Inside the hollow terminal block of a ring transformer, two soldered joints sit just above taped copper turns. Something must keep solder points and wire tips off the tape. It carries no load.

All positions are from the middle of the block, on the ring's outer wall:

1. The taped wall is a cylinder of 34.7 mm radius. In its middle the tape has an opening for the leads, 9 mm round the ring and 10 mm along its axis.
2. The hollow above it is 18.4 mm round the ring and 10.2 mm along its axis.
3. The solder eyes are centred 6.4 mm to each side, one 2.7 mm up and the other 2.7 mm down. Their backs lie in a plane 35.5 mm from the ring's axis.
4. Two 2 mm sleeved leads rise from the wall, 2 mm to each side and 3.2 mm up or down.

Room is tightest near the tips of the solder eyes, about 1 mm above the tape. A 0.5 mm sheet leaves roughly half of that free.

Pressboard suits the job: it insulates, does not melt under a warm joint, and bends to a 34.7 mm radius by hand. It is die cut flat and glued down as it is curved.

The blank is 18 x 9.8 mm, which drops into the hollow with 0.2 mm or more to spare at each edge. A notch 9 mm wide in each long edge lets a lead rise. The strip left between the notches is 3 mm high and joins the two ends into one piece to handle. The ends lie under the centres of the eyes, where a solder point would come through. The notches match, so the pad can go on either way up.

The model, in build123d:

```python
"""Terminal pad. It keeps the solder joints off the tape, and bears no load."""

from math import degrees
from build123d import *

ONWARD = (Align.MIN, Align.CENTER)
core_id = 39
core_od = 64.5
cup_wall = 0.8
cup_play = 0.4
winding_t = 0.8
mean_r, core_build = (core_od + core_id) / 4, (core_od - core_id) / 2
cup_w = core_build + 2 * (cup_play + cup_wall)
winding_r = mean_r + cup_w / 2 + winding_t
film_ply = 0.05
pvc_ply = 0.13
film_t = 4 * film_ply  # polyester, twice round, half lapped
seat_t = 2 * pvc_ply
seat_r = winding_r + film_t + seat_t
pad_l, pad_h, pad_t, pad_waist = 18, 9.8, 0.5, 3
lead_slot_l, lead_slot_h, lead_slot_r = 9, 10, 1


def curved_sheet(radius, length, height, thickness):
    """A strip laid round the ring's axis, its middle toward -x."""
    angle = degrees(length / (radius + thickness / 2))
    with BuildPart() as sheet:
        with BuildSketch(Plane.XZ.rotated((0, 0, 180 - angle / 2))), Locations((radius, 0)):
            Rectangle(thickness, height, align=ONWARD)
        revolve(axis=Axis.Z, revolution_arc=angle)
    return sheet.part


def lead_slot():
    """The way out for the winding's two ends, under the block."""
    with BuildPart() as slot:
        with BuildSketch(Plane.YZ.offset(-mean_r)):
            RectangleRounded(lead_slot_l, lead_slot_h, lead_slot_r)
        extrude(amount=-core_build)
    return slot.part


with BuildPart() as pad:
    add(curved_sheet(seat_r, pad_l, pad_h, pad_t))
    add(lead_slot(), mode=Mode.SUBTRACT)
    add(curved_sheet(seat_r, pad_l, pad_waist, pad_t))

result = pad.part
```
